This is the long member of a wheeled vehicle's swing arm; 400 are needed a year. All positions run along the arm from its pivot. At the inner end it takes a knuckle's spigot, 34.7 mm high and 19.7 mm wide, from 32 to 140 mm, held by two M6 cross bolts at 52 and 91 mm. A shock lug as wide as the spigot rises from its top between 44 and 80 mm and must stand clear. A 16 mm axle crosses at 308 mm, clamped with 25 kN by a 34 mm flange against a solid block inside, and an M6 screw enters that block at 273 mm. The wheel pushes up with 1,600 N at worst, 57 mm to the side of the arm's middle. Mud and water reach everything.

Bending and twist together call for a closed section, and the spigot fits inside one. I take drawn 6061-T6 tube, 40 x 25 x 2.5 mm: seamless, so no weld bead fouls the spigot. It is sawn to 298 mm, slotted on the mill and drilled in a jig.

At the outer bolt the wheel's lever is 217 mm. 1,600 N x 217 mm on 2,950 mm³ gives 118 MPa, even if the spigot helps with nothing. The side offset adds 91 N m of twist, or 22 MPa of shear. Both are well within the alloy.

The lug passes through an open slot in the top wall, 20 mm wide and ending at 83 mm, 3 mm past the lug's root. Its inner corners have 3.5 mm radii. The spigot carries the load in the slotted length. The side walls have 34 mm of flat height, just enough for the axle's flange. The tube runs 22 mm past the axle.

The part in CadQuery (millimetres):

```python
"""Arm tube. Seamless drawn tube, whose inside is held to 0.1 and has no weld bead. Nothing is welded to it. It is anodised, so that no paint lies under the axle's clamp."""

import cadquery as cq

ARM_L = 308
ARM_H, ARM_W, ARM_WALL, ARM_R, ARM_START, ARM_OVER = 40, 25, 2.5, 3, 32, 22
ARM_BOLTS = (52, 91)
ARM_SLOT_END, ARM_SLOT_R, ARM_SLOT_H = 83, 3.5, 4  # the knuckle's lug stands through a slot in the tube's top
TORQUE_ARM = 35
CLEAR = {3: 3.4, 4: 4.5, 5: 5.5, 6: 6.6, 8: 9}

ARM_HOLES = [*[(x, 6.2) for x in ARM_BOLTS], (ARM_L - TORQUE_ARM, CLEAR[6]), (ARM_L, 16.5)]

inside = ARM_W - 2 * ARM_WALL
length = ARM_L + ARM_OVER - ARM_START

bore = (
    cq.Workplane("YZ", origin=(ARM_START, 0, 0))
    .rect(inside, ARM_H - 2 * ARM_WALL)
    .extrude(length)
    .edges("|X")
    .fillet(ARM_R - ARM_WALL)
)
slot = (
    cq.Workplane("XY", origin=(ARM_START, 0, ARM_H / 2))
    .rect(2 * (ARM_SLOT_END - ARM_START), inside)
    .extrude(-ARM_SLOT_H)
    .edges("|Z")
    .fillet(ARM_SLOT_R)
)
tube = (
    cq.Workplane("YZ", origin=(ARM_START, 0, 0))
    .rect(ARM_W, ARM_H)
    .extrude(length)
    .edges("|X")
    .fillet(ARM_R)
    .cut(bore)
    .cut(slot)
)
for x, diameter in ARM_HOLES:
    tube = tube.cut(cq.Workplane("XZ").center(x, 0).circle(diameter / 2).extrude(ARM_W, both=True))

result = tube
```
